- This is the cross-piece at the root of a swinging suspension arm. It joins the arm's beam to two pivot bearings.
- Positions are along the pivot axis, from the frame's inner boss face.
- Bearing plates, 30 mm thick and 132 mm square, close the ends. Their outer faces are at 5 and 454 mm; the bearings' centres are at 16 and 443 mm.
- The beam, a 120 mm square box section, butts against one side, centred on the axis' height and at 284 mm.
- The arm swings 14° each way between fixed plates 85 mm before and behind the axis.
- A wheel shock loads the inner bearing with up to 31.5 kN and the outer with up to 36.5 kN, across the axis.
- Open to mud and water. Six a year.

Worst bending is where the beam joins: 31.5 kN × (284 − 16) mm = 8.4 kN m. A 120 × 120 × 6 mm box section in S355 has a section modulus of about 96,000 mm³ with its rounded corners, so it sees 88 N/mm² if the load is square to a wall. At the worst slant a corner, 81 mm from the middle instead of 60, sees 88 × 81 / 60 = 119 N/mm², against a yield of 355.

The outside size also follows from the neighbours. At 120 mm it is as high as the beam, so the beam's walls meet the tube's top and bottom edges. At 14° its corners reach 60 × (cos 14° + sin 14°) = 73 mm from the axis, 12 mm short of the fixed plates.

Between the two bearing plates there are 449 − 60 = 389 mm, and that is the length. Both ends are sawn square and have no holes or machining: the bearing seats are in the end plates, which are aligned on a mandrel while they are welded on. One saw setting makes all six.

The model, in FreeCAD:

```python
"""Pivot tube. x runs along the pivot axis from the tube's middle, which is 229.5 mm from the frame's inner boss face."""

import FreeCAD as App
import Part
from FreeCAD import Vector

SEAT_T = 30
BEARING_GAP = 5
BOX = 120
BOX_WALL = 6
OUTER_BOSS = 945
INNER_BOSS = 486


def rounded_bar(width, height, radius, start, end):
    """Solid bar along x with its four long edges rounded."""
    bar = Part.makeBox(end - start, width, height, Vector(start, -width / 2, -height / 2))
    long_edges = [e for e in bar.Edges if e.BoundBox.XLength > (end - start) / 2]
    return bar.makeFillet(radius, long_edges)


def box_tube(width, height, wall, start, end):
    """Hollow section along x."""
    outer = rounded_bar(width, height, 1.5 * wall, start, end)
    inner = rounded_bar(width - 2 * wall, height - 2 * wall, wall / 2, start, end)
    return outer.cut(inner)


width = BOX
height = BOX
wall = BOX_WALL
length = OUTER_BOSS - INNER_BOSS - 2 * (SEAT_T + BEARING_GAP)

result = box_tube(width, height, wall, -length / 2, length / 2)
Part.show(result)
```
